Please design the disc that joins a robot's forearm to the reducer that turns it.

Datum: the reducer's output face, z outward, in mm. The output has a Ø84 spigot, 4.5 proud of its housing, with twelve M5 threads on Ø72 and a Ø4 dowel at radius 36, -15°. Inside it, a fast Ø44 shaft stands 1 proud. Grease must not reach the screws. A Ø28 cable tube passes through the middle and is glued in, all round.

The forearm's neck is Ø110 and seats at z 10. Its twelve M6 screws lie at radius 48, at 0° and ±24° from each diagonal, with a Ø5 dowel at radius 48, 0°. A fixed dust ring, Ø142 inside, ends at z -1.5. A Ø4 zeroing pin enters the rim at radius 85, 0°.

Peak torque is 216 N m, and 20 kg hangs 680 out. Coolant splash. 300 a year.

Two rings of screws share a thin disc, so I use steel, C45, turned. Bare, it would rust under the coolant, so its outside is painted; the seats stay bare.

A recess 3.5 mm deep fits over the reducer's Ø84 spigot and leaves 1 mm to its housing. On the other side an 8 mm deep recess takes the Ø110 neck. The M5 heads are sunk 5.5 mm, with 4.5 mm of steel under them. At about 8 kN each they grip 12 x 8 x 0.15 x 36 = 518 N m, against 216. The M6 threads go right through.

A 2 mm relief clears the fast shaft by 1 mm, and an O-ring step outside it keeps the grease from the screws.

The Ø170 rim runs 0.8 mm off the dust ring, and a Ø138 hub dips inside that ring, 2 mm clear. The dowel holes are blind. A notch in the rim takes the zeroing pin.

The part in CadQuery (millimetres):

```python
"""Forearm flange."""

import math
import cadquery as cq


def polar(radius, angle):
    return radius * math.cos(math.radians(angle)), radius * math.sin(math.radians(angle))


CLEAR = {3: 3.4, 4: 4.5, 5: 5.5, 6: 6.6, 8: 9, 10: 11, 12: 13.5, 14: 15.5, 16: 18, 20: 22}
SINK = {3: 6.5, 4: 8.5, 5: 9.5, 6: 11.5, 8: 14.5, 10: 17.5, 12: 19.5, 14: 24.5, 16: 28}
LEAD = 0.6  # lead-in chamfer of bores and spigots
WRIST_ZERO_D = 4
PIN_D, PIN_IN = 5, 6  # the neck's dowel: diameter, and depth of its hole
SMALL_CORD = 1.5
STEP_H = 1.15
BARREL_R = 85
WAVE32 = dict(od=147, ft=11, pcd=132, m=5, body=115, depth=32.5, outz=25, length=65.5, bore=36, shaft=44, outd=97, pilot=84, opcd=72, on=12, om=5, ind=54, ipcd=45, im=4)
WAVE_PILOT = 3.5
WAVE_PIN_D, WAVE_PIN_IN = 4, 4  # a dowel between two of the output's screws clocks the link; both its holes are blind, so that it can't work out into the gears
J4_PIN = polar(WAVE32["opcd"] / 2, -180 / WAVE32["on"])
DISC_X0, DISC_X1, NECK_X, NECK_R = 214, 232, 224, 55
TUBE_D = 28
NECK_SCREWS = [polar(48, a + b) for a in (45, 135, 225, 315) for b in (-24, 0, 24)]
NECK_DOWEL = (48, 0)

C = LEAD


def pilot_recess(w):
    """The H7 recess, with its lead-in, that centres a link on a strain wave unit's output."""
    return [(w["pilot"] / 2, 0), (w["pilot"] / 2, C - WAVE_PILOT), (w["pilot"] / 2 + C, -WAVE_PILOT)]


DISC_T, DISC_RECESS = DISC_X1 - DISC_X0, DISC_X1 - NECK_X
DISC_HUB_R, DISC_LIP = 69, 0.7  # its hub runs inside the dust ring, and its rim just clear of it
FLANGE_RING = 48  # bore of the O-ring that keeps the reducer's grease from the screws
FOREARM_FLANGE = [(TUBE_D / 2, 2), (23.5, 2), (23.5, STEP_H), (FLANGE_RING / 2 + SMALL_CORD, STEP_H), (FLANGE_RING / 2 + SMALL_CORD, 0), *pilot_recess(WAVE32),
                  (DISC_HUB_R - 1, -WAVE_PILOT), (DISC_HUB_R, 1 - WAVE_PILOT), (DISC_HUB_R, -DISC_LIP), (BARREL_R - 1, -DISC_LIP), (BARREL_R, 1 - DISC_LIP), (BARREL_R, DISC_T - 1.5),
                  (BARREL_R - 1.5, DISC_T), (NECK_R + C, DISC_T), (NECK_R, DISC_T - C), (NECK_R, DISC_T - DISC_RECESS), (TUBE_D / 2, DISC_T - DISC_RECESS)]

floor = cq.Workplane("XY", origin=(0, 0, DISC_T - DISC_RECESS))

flange = cq.Workplane("XZ").polyline(FOREARM_FLANGE).close().revolve(360, (0, 0), (0, 1))

# Counterbored clearance holes, then the neck's screws and dowel
flange = (
    flange.copyWorkplane(floor)
    .polarArray(WAVE32["opcd"] / 2, 0, 360, WAVE32["on"])
    .cboreHole(CLEAR[5], SINK[5], 5.5)
    .copyWorkplane(floor)
    .pushPoints(NECK_SCREWS)
    .hole(6)
    .copyWorkplane(floor)
    .pushPoints([NECK_DOWEL])
    .hole(PIN_D, PIN_IN)
)

# The output's dowel, from below
flange = (
    flange.copyWorkplane(cq.Workplane("XY"))
    .pushPoints([J4_PIN])
    .circle(WAVE_PIN_D / 2)
    .cutBlind(WAVE_PIN_IN)
)

# A mastering notch, round-bottomed at a point on a rim
notch = (
    cq.Workplane("XY", origin=(0, 0, -1))
    .pushPoints([(BARREL_R * 1.05, 0)])
    .slot2D(BARREL_R * 0.1 + WRIST_ZERO_D, WRIST_ZERO_D)
    .extrude(DISC_T + 1)
)

result = flange.cut(notch)
```
